This part is the wall in which the four vanes of an air motor run. Datum: rotor axis at the lower end, z up, angles anticlockwise from the exhaust side, seen from above.

- Rotor: 27.9 mm across, 33.94 mm long, turning clockwise; 0.03 mm of air at each end, about 0.05 mm at the sealing line at 270°.
- Vanes: phenolic, 33.9 mm long; they may stand out 4.1 mm.
- Head: 40 H7 bore; ducts take the exhaust at 0°.
- End plates: clamp both ends. Each takes a 2 x 8 mm pin, 2.5 mm deep, 16.4 mm from the axis at 270°.
- Upper plate: feeds air through a 2.3 mm hole, 16.3 mm out at 200°.

Aim for 12 cm³ a turn. Pressure is 6.3 bar, speed up to 13,200 rpm, and the air is oiled. Yearly need: 20,000.

Vanes rub here at up to 13,200 rpm, so I use 42CrMo4, hardened to 50 HRC and ground on bore and outside.

A 32 mm bore set 2 mm off the axis comes within 14 mm of it at 270°, which leaves 0.05 mm to the rotor. Opposite, the vanes stand out 4.05 mm. Four chambers of about 90 mm² by 34 mm give about 12 cm³.

The outside is 39.98 mm, so the wall runs from 2 to 6 mm. Both pins are driven into the thick side. A notch 6 mm high, milled in the upper end, takes the air from the plate's hole into the bore.

Three exhaust slots, each 3 mm high, let the air out at 0°. Narrow slots leave bridges that carry the vanes across. A flat outside gathers the air toward the ducts; it leaves 1.5 mm of wall at the bridges.

The part in FreeCAD (millimetres):

```python
"""Cylinder."""

from math import cos, radians, sin
import FreeCAD as App
import Part
from FreeCAD import Vector

MOTOR_D = 40
STACK_PLAY = 0.02
EDGE = 0.3
STACK_D = MOTOR_D - STACK_PLAY
CYLINDER_H = 34
DOWEL_D = 2
DOWEL_Y = -16.4
DOWEL_HOLE_DEPTH = 6.2
CYLINDER_BORE, ECCENTRIC = 32, 2
PORT_ANGLE = 200
NOTCH_D = 16
NOTCH_R = 9.8
NOTCH_H = 6
VENT_X, VENT_W, VENT_PITCH, VENT_FLAT_X, VENT_FLAT_H, CORNER_R = 10.5, 3, 9, 17.5, 26, 0.5


def polar(r, angle):
    return r * cos(radians(angle)), r * sin(radians(angle))


def drilled(d, depth):
    """A drilled hole; depth runs to the drill's point."""
    point_h = 0.3 * d
    shank = Part.makeCylinder(d / 2, depth - point_h)
    point = Part.makeCone(d / 2, 0, point_h, Vector(0, 0, depth - point_h))
    return shank.fuse(point)


def vent(x, z, h):
    """A cutter with rounded corners, open towards +x."""
    box = Part.makeBox(MOTOR_D, 2 * MOTOR_D, h, Vector(x, -MOTOR_D, z - h / 2))
    edges = [e for e in box.Edges if abs(e.tangentAt(e.FirstParameter).y) > 0.9]
    return box.makeFillet(CORNER_R, edges)


part = Part.makeCylinder(STACK_D / 2, CYLINDER_H)
part = part.makeChamfer(EDGE, [e for e in part.Edges if isinstance(e.Curve, Part.Circle)])
part = part.cut(Part.makeCylinder(CYLINDER_BORE / 2, CYLINDER_H, Vector(0, ECCENTRIC, 0)))
notch_x, notch_y = polar(NOTCH_R, PORT_ANGLE)  # inlet notch
part = part.cut(
    Part.makeCylinder(NOTCH_D / 2, NOTCH_H, Vector(notch_x, notch_y, CYLINDER_H - NOTCH_H))
)

dowel_hole = drilled(DOWEL_D, DOWEL_HOLE_DEPTH).translated(Vector(0, DOWEL_Y, 0))
part = part.cut(dowel_hole)
part = part.cut(dowel_hole.rotated(Vector(0, DOWEL_Y, CYLINDER_H / 2), Vector(1, 0, 0), 180))

# exhaust slots, and a flat that gathers their air
for i in (-1, 0, 1):
    part = part.cut(vent(VENT_X, CYLINDER_H / 2 + i * VENT_PITCH, VENT_W))
part = part.cut(vent(VENT_FLAT_X, CYLINDER_H / 2, VENT_FLAT_H))

result = part.removeSplitter()
Part.show(result)
```
